- Takes the blow of a shock absorber on the end of a cylinder's slider: up to 400 N, at every stroke.
- Behind it is a flat steel plate, 16 x 6.2 x 2 mm, which passes the force on to the slider.
- Round it is a plastic end cap, moulded to suit. The cap's outer face is 4 mm in front of the plate and must never be struck.
- There is room for 7 mm across.
- It has to stay in when the absorber draws back. It goes in from behind, before the plate.
- Indoor air, 5 to 60 °C.
- 20,000 a year.

The force should go straight from absorber to plate, so this is a short steel pin that rests on the plate and stands out of the cap. It is 4.3 mm long, 0.3 mm proud of the cap's face.

The 5 mm shank has 19.6 mm², so 400 N gives 20 MPa. Plain C10C is ample. A head 6 mm across and 1 mm thick, at the plate's end, keeps the pin from falling out forwards and spreads the load on the plate.

A pin with one head is what a cold header makes in a single blow, with no chips, and 20,000 a year pay for the tool. The front edge has a 0.3 mm chamfer, which ends level with the cap's face. Nickel plating keeps off rust.

CAD program (CadQuery, mm):

```python
"""Stopper."""

import cadquery as cq

CAP_T = 6
STOPPER_D = 5
STOPPER_PROUD = 0.3
STOPPER_HEAD_D, STOPPER_HEAD_T = 6, 1
ANVIL_T = 2

STOPPER_L = CAP_T - ANVIL_T + STOPPER_PROUD

stopper = (
    cq.Workplane("XY")
    .circle(STOPPER_HEAD_D / 2)
    .extrude(STOPPER_HEAD_T)
    .faces("<Z")
    .chamfer(0.2)
    .union(
        cq.Workplane("XY")
        .circle(STOPPER_D / 2)
        .extrude(STOPPER_L)
        .faces(">Z")
        .chamfer(STOPPER_PROUD)
    )
)

result = stopper
```
